In our gas valve, springs push a sliding tube down to shut a diaphragm. Springs and actuator both work against a fixed bridge through the tube's two windows. Two identical pieces, pushed in from opposite sides, form it. Design that piece.

Datum: the valve's axis and the top of the clamp ring (14.5 mm bore, 20.9 outside). The windows face ±y.

- Tube: 12.5 mm across; windows 5.6 wide, 10 high, round-ended, centred at z 10.
- Springs: 8 mm discs, pushing up at z 7.28 with 180 N.
- Actuator pin: 5 mm, standing at z 11.78; 1,500 N if the valve jams.
- Bonnet: in an M22 × 1 thread, 21 mm inside. It presses at z 3 with 10 kN, between diameters 18.2 and 20.8. Its 18.2 bore reaches z 13.
- Bonnet friction, 15 N·m, must not turn the ring.
- Body keyways: 3 mm wide, round-ended, reaching 12.5 mm from the axis, 30° anticlockwise from ±x; open at the top, floor at z -0.3.

Dry side, 5 to 50 °C; 3,000 a year.

Each piece takes half the bridge's load on an arm and half the bonnet's torque on a lug. It is half of a cup in 17-4PH. The cup is turned and milled whole from aged bar, so no hardening follows to distort it, then parted by wire. The pair meets with a 0.4 mm gap.

The arm is 5 mm wide and 4.5 mm thick, with 0.3 mm of room on each side in the window along its straight flanks. Its lever is at most 7 mm. The springs' 90 N give 630 N·mm / 16.9 mm³ = 37 MPa; a jam, (1,500 − 180) / 2 = 660 N, gives about 275, which 17-4PH bears.

At the arm's root the openings have radii of 0.75 mm, which leave the same 0.3 mm to the window's outer corners. Radii of 1.1 mm, like the reliefs at the lug, would come within 0.1 mm of them, and the flange's own play of 0.05 mm in the 21 mm bore can use up half of that, so the tube might rub. Now 0.25 mm is left after that play.

The wall, 14.5 mm inside and 18 outside, clears the tube by 1 mm and the bonnet by 0.1 mm. The 3 mm flange passes the 10 kN straight down to the ring.

The lug is 2.9 mm wide. 15 N·m on two lugs 10.9 mm from the axis is about 690 N each, or 80 MPa in shear over 2.9 × 3 mm. Round reliefs of 1.1 mm radius at its root let the cutter finish both flanks.

The part in CadQuery (millimetres):

```python
"""Base half."""

import cadquery as cq

DECK = 30
RIM_Z = 19
SEAT_DROP = 0.12  # the valve's seat lies this far under the diaphragm's rim
SEAT_Z = RIM_Z - SEAT_DROP
KEY_W, KEY_ANGLE, KEY_ROOM = 3, 30, 0.3  # the body's keyways keep the bonnet's friction from turning the clamp ring
VALVE_TAP = (22, 1, 7.5, DECK - RIM_Z)
FOIL, DISC_D = 0.25, 20.9
RING_T = 2
RING_BORE = 14.5
PRESSER_T = 1.1
WELL_Z = 5
CLOSING_L = 3.3
BRIDGE_W, BRIDGE_T, BASE_D, BASE_FLANGE, SPLIT, BASE_PLAY = 5, 4.5, 18, 3, 0.4, 0.1
OPENING_R, RELIEF_R = 0.75, 1.1  # the openings' radii must clear the corners of the tube's windows
RING_Z, TUBE_Z = RIM_Z + FOIL, SEAT_Z + FOIL + PRESSER_T
BASE_Z, PIN_Z = RING_Z + RING_T, TUBE_Z + WELL_Z + CLOSING_L + BRIDGE_T
BASE_H = PIN_Z - BASE_Z


def rod(d, z0, z1):
    return cq.Workplane("XY", origin=(0, 0, z0)).circle(d / 2).extrude(z1 - z0)


def base_openings():
    """The tube's two legs pass either side of the bridge."""
    return (
        rod(RING_BORE, 0, BASE_H)
        .cut(cq.Workplane("XY").rect(BRIDGE_W, DISC_D).extrude(BASE_H))
        .edges("|Z")
        .edges(cq.selectors.BoxSelector((-BRIDGE_W, -DISC_D, 0), (BRIDGE_W, DISC_D, BASE_H)))
        .fillet(OPENING_R)
    )


def base_flange():
    """Relieved at the lugs' roots, for the cutter."""
    lug_w = KEY_W - BASE_PLAY
    reliefs = (
        cq.Workplane("XY")
        .rarray(DISC_D, lug_w + 2 * RELIEF_R, 2, 2)
        .circle(RELIEF_R)
        .extrude(BASE_FLANGE)
    )
    lugs = cq.Workplane("XY").slot2D(VALVE_TAP[0] + KEY_W - 2 * KEY_ROOM, lug_w).extrude(BASE_FLANGE)
    return rod(DISC_D, 0, BASE_FLANGE).cut(reliefs).union(lugs).rotate((0, 0, 0), (0, 0, 1), KEY_ANGLE)


half_space = (
    cq.Workplane("XY")
    .box(2 * DISC_D, DISC_D, 2 * BASE_H, centered=(True, False, True))
    .translate((0, SPLIT / 2, 0))
)

base = (
    base_flange()
    .union(rod(BASE_D, 0, BASE_H))
    .cut(rod(RING_BORE, 0, BASE_H - BRIDGE_T))
    .cut(base_openings())
    .intersect(half_space)
)

result = base
```
